Please design the cap that closes the nose of a hand-launched model aircraft when no camera is fitted. The pilot pulls it off by hand, without tools.

It meets a flat, upright plate in the fuselage's front face. From the plate's centre, the fuselage outline there reaches 28.5 mm to each side, 32.5 mm up and 32 mm down. It is an oval slightly fuller than an ellipse (exponent 2.25). Its skin runs forward and inward at about 10° at the sides, 19° on top and 15° below.

The plate has two 6.1 mm holes, 3 mm deep, 18 mm above and below its centre. Two magnets, 6 mm across and 3 mm thick, lie flush in it 15 mm to each side.

Air at 32 m/s presses the cap on with at most 2 N. It will also hit the grass now and then. We need 5,000 a year.

The cap has to continue the fuselage's lines, come off by hand and take knocks. I make it of solid bead foam: it is light, gives way in a bump, and 5,000 a year pay for a mould.

It is 65 mm long, about as long as the joint is high, and rounds off to a small blunt tip 5 mm below the plate's centre. Every section shrinks from the rear rim forward, so the mould parts at that rim and leaves no seam on the visible skin.

Two pegs on the rear face locate it. They are 6 mm across at the root and 5.4 mm at the tip, so they find the 6.1 mm holes easily. At 2.8 mm long they stop short of the 3 mm depth, and the faces close fully. Two pockets, 6.1 mm across and 3 mm deep, take magnets opposite those in the plate. The air load pushes the cap on, so the magnets only have to hold its weight and handling.

The model, in FreeCAD:

```python
"""Nose cap. Two pegs and two magnets hold it on the plate.

X runs aft from the cap's tip, Y to the right, Z up; the centre of the plate's front face is at (65, 0, 93).
The curves are those of the whole fuselage, wheel fairing included; the cap is its first 65 mm."""

import math
import FreeCAD as App
import Part
from FreeCAD import Vector

LEFT, RIGHT = -1, 1
GLUE = 0.05  # bond line
FUSELAGE_ROWS = [  # x, half width, belly, back
    (0, 1, 87, 89), (1, 3, 85, 91.5), (4, 6, 83, 95), (12, 11.5, 79, 102), (30, 19.5, 72, 111.5), (65, 28.5, 61, 125.5), (110, 35, 51, 139),
    (170, 40, 41, 153.5), (240, 42.5, 35, 162), (310, 43, 33, 164), (380, 43, 33.5, 160), (450, 41, 35, 152), (520, 36.5, 36, 139),
    (600, 30, 36, 125), (680, 24.5, 35, 113), (760, 20.5, 33, 105.5), (830, 18.5, 32.5, 102.5), (890, 17.5, 32, 99), (930, 15.5, 33, 90),
    (958, 13, 35, 79), (971, 10.5, 37, 69), (977, 8, 39, 62)]
FULLNESS = 2.25  # of the oval sections
FAIRING_ROWS = [(236, 0), (254, 3.5), (266, 11.5), (279, 20), (306, 20), (330, 18.5), (345, 12), (367, 4.5), (400, 0)]  # x, drop of the wheel fairing
FAIRING_HALF = 18
NOSE_SEAM_X = 65
PEG_D = 6
NOSE_Z = 93
GIMBAL_T = 3
NOSE_PEG_Z, NOSE_MAGNET_Y = 18, 15
MAGNET_D, MAGNET_T = 6, 3


def on_curve(rows, x):
    """The row at x, on smooth curves that pass through the given rows and never overshoot them."""
    k = max([0, *(i for i, row in enumerate(rows[:-1]) if row[0] <= x)])
    step = rows[k + 1][0] - rows[k][0]
    t = (x - rows[k][0]) / step

    def slope(i, column):
        rates = [(b[column] - a[column]) / (b[0] - a[0]) for a, b in zip(rows[max(i - 1, 0):i + 1], rows[max(i - 1, 0) + 1:i + 2])]
        return 2 * rates[0] * rates[-1] / (rates[0] + rates[-1]) if rates[0] * rates[-1] > 0 else 0

    return [(1 + 2 * t) * (1 - t) ** 2 * rows[k][c] + t * (1 - t) ** 2 * step * slope(k, c) + t * t * (3 - 2 * t) * rows[k + 1][c]
            + t * t * (t - 1) * step * slope(k + 1, c) for c in range(1, len(rows[0]))]


def rod(a, b, d):
    return Part.makeCylinder(d / 2, (b - a).Length, a, b - a)


def oval(x, wall=0):
    """Points of the right half of the section at x, from the belly to the back; the wheel fairing flares out of the belly."""
    half, low, high = on_curve(FUSELAGE_ROWS, x)
    drop = on_curve(FAIRING_ROWS, x)[0] if FAIRING_ROWS[0][0] < x < FAIRING_ROWS[-1][0] and not wall else 0
    points, count = [], 12 if wall else 30
    for k in range(count + 1):
        s, c = math.sin(math.pi * k / count), math.cos(math.pi * k / count)
        swell = (abs(s) ** FULLNESS + abs(c) ** FULLNESS) ** (-1 / FULLNESS)
        y = (half - wall) * s * swell
        flare = drop * max(c, 0) ** 0.5 / (1 + (y / FAIRING_HALF) ** 6)
        points.append((y, (low + high) / 2 - ((high - low) / 2 - wall) * c * swell - flare))
    return points


def whole_section(x, wall=0):
    points = oval(x, wall)
    points = [Vector(x, y, z) for y, z in points] + [Vector(x, -y, z) for y, z in points[-2:0:-1]]
    curve = Part.BSplineCurve()
    curve.interpolate(Points=points, PeriodicFlag=True, Parameters=[float(k) for k in range(len(points) + 1)])
    return Part.Wire([curve.toShape()])


NOSE_MAGNETS = [Vector(NOSE_SEAM_X, side * NOSE_MAGNET_Y, NOSE_Z) for side in (LEFT, RIGHT)]

sections = [whole_section(x) for x in (0, 0.5, 1.5, 3.5, 7, 12, 19, 28, 39, 52, NOSE_SEAM_X)]
cap = Part.makeLoft(sections, True, False, False, 8)  # solid, not ruled, not closed, degree up to 8
pegs = [Part.makeCone(PEG_D / 2, PEG_D / 2 - 0.3, GIMBAL_T - 0.2, Vector(NOSE_SEAM_X, 0, z), Vector(1, 0, 0))
        for z in (NOSE_Z - NOSE_PEG_Z, NOSE_Z + NOSE_PEG_Z)]
cap = cap.fuse(pegs)
cap = cap.cut([rod(at + Vector(1, 0, 0), at - Vector(MAGNET_T, 0, 0), MAGNET_D + 2 * GLUE) for at in NOSE_MAGNETS])

result = cap
Part.show(result)
```
